- Keeps spray-laden cooling air off a drone's power board, which carries 233 A at peak. 500 a year.
- Datum: middle of the case's underside, on a shelf; z up.
- Board: 150 × 78 × 1.6, screws at x ±28 and ±69, y ±33. Its plugs stand 24 above it.
- Motor leads leave at both ends at z 46.7, through bought split seals for a notch 62 long and 9.5 deep, centred on y 2.
- Two battery leads come up from below at (±12, 9), in grommets for 12 mm holes.
- Shelf screws from below: (±69, ±24).
- A separate lid, 6 high, has screws at x 0 and ±72, y ±49. Its 1.5 mm foam gasket should be squeezed by a third.
- Other cables cross at z 60; a flight controller, 24 high, begins at y −46.

Eight plugs, two seals, a gasket and eighteen screws all want accurate seats, so I mould the case. PC-ABS of V0 grade doesn't feed a fire if a high-current joint overheats.

It is a tub with 1.2 mm walls and 1° of draft, 154 × 82 mm inside at the bottom. At 51.5 mm high it leaves the leads room to turn above their plugs, and the lid still passes under the cables. The notches are open at the top, so leads are laid in with their plugs already on.

Eight posts hold the board 8.5 mm up. Four more, 0.2 mm lower so that they don't lift it, take the shelf screws from below in blind holes. All screws form their own threads in 2.4 mm pilots.

The ears on the case's rim have bosses that stand 1 mm above it. They stop the lid when the gasket is down from 1.5 to 1 mm. A 3 mm hole in the floor takes a breather membrane.

The part in FreeCAD (millimetres):

```python
"""Power case. The origin is the middle of its underside. The battery's leads come up through its floor, and all others over its end walls."""

import math
import FreeCAD as App
import Part
from FreeCAD import Vector

SIDES = (1, -1)


def tan(angle):
    return math.tan(math.radians(angle))


def both_y(points):
    return [(x, s * y) for x, y in points for s in SIDES]


def outline(corners, z):
    """A wire at height z from corners (x, y), or (x, y, radius) where one is rounded."""
    points = [Vector(c[0], c[1], z) for c in corners]
    bends = []
    for i, corner in enumerate(corners):
        point = points[i]
        if len(corner) == 2:
            bends.append([point])
            continue
        radius = corner[2]
        back = (points[i - 1] - point).normalize()
        ahead = (points[(i + 1) % len(points)] - point).normalize()
        inward = (back + ahead).normalize()
        half = back.getAngle(ahead) / 2
        reach = radius / math.tan(half)
        bends.append([point + back * reach, point + inward * (radius / math.sin(half) - radius), point + ahead * reach])
    edges = []
    for bend, following in zip(bends, bends[1:] + bends[:1]):
        if len(bend) == 3:
            edges.append(Part.Arc(*bend).toShape())
        edges.append(Part.LineSegment(bend[-1], following[0]).toShape())
    return Part.Wire(edges)


def rounded(corners, radius):
    return [(x, y, radius) for x, y in corners]


def oblong(x0, x1, y0, y1, radius):
    return rounded([(x0, y0), (x1, y0), (x1, y1), (x0, y1)], radius)


def prism(corners, z0, z1):
    """An outline drawn at z0 and extruded to z1."""
    return Part.Face(outline(corners, z0)).extrude(Vector(0, 0, z1 - z0))


GASKET_GAP = 1
BREATHER_HOLE = 3
POWER_SCREWS = [(x, y) for x in (-69, -28, 28, 69) for y in (-33, 33)]
CASE_ROOM, CASE_CORNER, CASE_WALL, CASE_H, CASE_DRAFT = (154, 82), 6, 1.2, 51.5, 1  # a sealed case for the power board; the room is given at its underside
CASE_RIM = 3.8
CASE_RIM_T = 1.5
BOARD_LEVEL = 8.5
CASE_EARS, CASE_FEET = both_y([(x, 49) for x in (-72, 0, 72)]), both_y([(69, 24), (-69, 24)])
CASE_BOSS, CASE_PILOT, CASE_PILOT_L, CASE_BREATHER = 6, 2.4, 7.3, (0, -22)  # for thread-forming screws
SEAL_WAYS = [2 + 6 * (k - 4.5) for k in range(10)]
SEAL_NOTCH = (62, 9.5)
BATTERY_GROMMET = 12
BATTERY_PADS = [(12, 9), (-12, 9)]


def case_plan(more, z=CASE_H):
    """The outline that lies so much outside the room of the power case at that height."""
    grow = more + z * tan(CASE_DRAFT)
    half_x, half_y = [size / 2 + grow for size in CASE_ROOM]
    return oblong(-half_x, half_x, -half_y, half_y, CASE_CORNER + grow)


def case_block(more, z0, z1):
    """A drafted solid that lies so much outside the room of the power case."""
    return Part.makeLoft([outline(case_plan(more, z), z) for z in (z0, z1)], True, True)


def case_ear(x, y, z0, z1):
    """A slot along y, 4 between its centres."""
    r, low, high = (CASE_BOSS + 1) / 2, y - 2, y + 2
    wire = Part.Wire([
        Part.LineSegment(Vector(x + r, low, z0), Vector(x + r, high, z0)).toShape(),
        Part.Arc(Vector(x + r, high, z0), Vector(x, high + r, z0), Vector(x - r, high, z0)).toShape(),
        Part.LineSegment(Vector(x - r, high, z0), Vector(x - r, low, z0)).toShape(),
        Part.Arc(Vector(x - r, low, z0), Vector(x, low - r, z0), Vector(x + r, low, z0)).toShape(),
    ])
    return Part.Face(wire).extrude(Vector(0, 0, z1 - z0))


def case_brim(z0, z1):
    """The rim of case or lid, with an ear for each screw."""
    rim = prism(case_plan(CASE_RIM), z0, z1)
    ears = [case_ear(x, y - math.copysign(2, y), z0, z1) for x, y in CASE_EARS]
    return rim.multiFuse(ears).removeSplitter()


def seal_notch():
    """In an end wall of the case, seen along x."""
    (length, depth), middle = SEAL_NOTCH, sum(SEAL_WAYS) / len(SEAL_WAYS)
    top, foot, low = length / 2, length / 2 - 1, CASE_H - depth
    return [(middle - top, CASE_H), (middle - foot, low, 2), (middle + foot, low, 2), (middle + top, CASE_H)]


def case_form():
    """The outside of the power case. The bosses in its ears stop the lid when the gasket is squeezed a third."""
    tub, brim, depth = case_block(CASE_WALL, 0, CASE_H), case_brim(CASE_H - CASE_RIM_T, CASE_H), CASE_PILOT_L + CASE_WALL
    form = tub.fuse(brim).removeSplitter()
    bosses = []
    for x, y in CASE_EARS:
        bosses.append(Part.makeCylinder(CASE_BOSS / 2, GASKET_GAP, Vector(x, y, CASE_H)))
        length = depth - GASKET_GAP
        bosses.append(Part.makeCone(CASE_BOSS / 2 - 0.15, CASE_BOSS / 2, length, Vector(x, y, CASE_H - length)))
    return form.multiFuse(bosses).removeSplitter()


outer, room = case_form(), case_block(0, CASE_WALL, CASE_H)
notches = prism(seal_notch(), -CASE_ROOM[0], CASE_ROOM[0])
notches.Placement = App.Placement(Vector(0, 0, 0), App.Rotation(Vector(1, 1, 1), 120))  # x to y, y to z
case = outer.cut(room).cut(notches)

bosses = []
for places, high in ((POWER_SCREWS, BOARD_LEVEL), (CASE_FEET, BOARD_LEVEL - 0.2)):
    for x, y in places:
        bosses.append(Part.makeCone(CASE_BOSS / 2 + 0.15, CASE_BOSS / 2, high - CASE_WALL, Vector(x, y, CASE_WALL)))
case = case.multiFuse(bosses).removeSplitter()

holes = []
for places, top in ((POWER_SCREWS, BOARD_LEVEL), (CASE_EARS, CASE_H + GASKET_GAP)):
    for x, y in places:
        holes.append(Part.makeCone(CASE_PILOT / 2 - 0.08, CASE_PILOT / 2, CASE_PILOT_L, Vector(x, y, top - CASE_PILOT_L)))
for x, y in CASE_FEET:
    holes.append(Part.makeCone(CASE_PILOT / 2, CASE_PILOT / 2 - 0.08, CASE_PILOT_L, Vector(x, y, 0)))
for x, y in BATTERY_PADS:
    holes.append(Part.makeCylinder(BATTERY_GROMMET / 2, CASE_WALL + 2, Vector(x, y, -1)))
holes.append(Part.makeCylinder(BREATHER_HOLE / 2, CASE_WALL + 2, Vector(*CASE_BREATHER, -1)))

result = case.cut(holes).removeSplitter()
Part.show(result)
```
